- One of five plates per pole that draw in and split the arc when a fuse blade leaves its jaw.
- Datum: the blade's centre plane (X 0) and the fuse's middle (Y 0); mm.
- The blade is 6 thick and sweeps through the plate's plane as far as Y 81.
- The plate slides in from the far end, Y 90, along grooves 24 wide and at least 1.4 high that stop at Y 71. Beyond the stop the room narrows to 20.4 at Y 55.
- Plastic claws snap behind it at Y 93.7, with inner faces at X ±15.
- Short, very hot arcs; otherwise dry cabinet air.
- 300,000 a year.

An arc is pulled toward iron, so the plate is mild steel, DC01. It is 1.2 mm thick to run freely in a 1.4 mm groove. At 300,000 a year it is blanked in one stroke, then tumbled and nickel plated against rust.

A 10 mm notch straddles the blade with 2 mm free on each side as far as Y 80. It ends in a V whose point lies at about Y 84, 3 mm past the blade's reach, and the arc runs into it. At full reach, the corners of a centred blade clear the V's flanks by about 0.5 mm.

The two prongs reach back to Y 55 and are 19.6 mm wide overall, inside the narrowed room. Shoulders 23.6 mm wide meet the groove's stop at Y 71. Ears 32 mm wide end at Y 93.5, where each claw overlaps them by 1 mm. All corners are rounded to 0.6 mm.

CAD program (CadQuery, mm):

```python
"""Splitter plate."""

import cadquery as cq

THIN = 2
PLAY = 0.2
BLADE_REACH = 81
HOOD_END = 90
PLATE_T = 1.2
PLATE_W = 24
PLATE_Y = (55, 93.5)
PLATE_GAP = 10
NOTCH_V = 3
PLATE_SEAT = 71
PLATE_EAR = 16
PLATE_R = 0.6


def both(half):
    """A whole outline from its right half."""
    return half + [(-x, y) for x, y in reversed(half)]


def splitter_outline():
    """Two prongs that stand back from the blade's path, shoulders that lie in the grooves, and ears for the claws."""
    (tip, end), notch, half, ear = PLATE_Y, PLATE_GAP / 2, PLATE_W / 2 - PLAY, HOOD_END + 0.5
    prong = half - THIN
    return both([(notch, BLADE_REACH - 1), (notch, tip), (prong, tip), (prong, PLATE_SEAT), (half, PLATE_SEAT), (half, ear), (PLATE_EAR, ear),
                 (PLATE_EAR, end)]) + [(0, BLADE_REACH + NOTCH_V)]


plate = (
    cq.Workplane("XY")
    .polyline(splitter_outline())
    .close()
    .extrude(PLATE_T)
    .edges("|Z")
    .fillet(PLATE_R)
)

result = plate
```
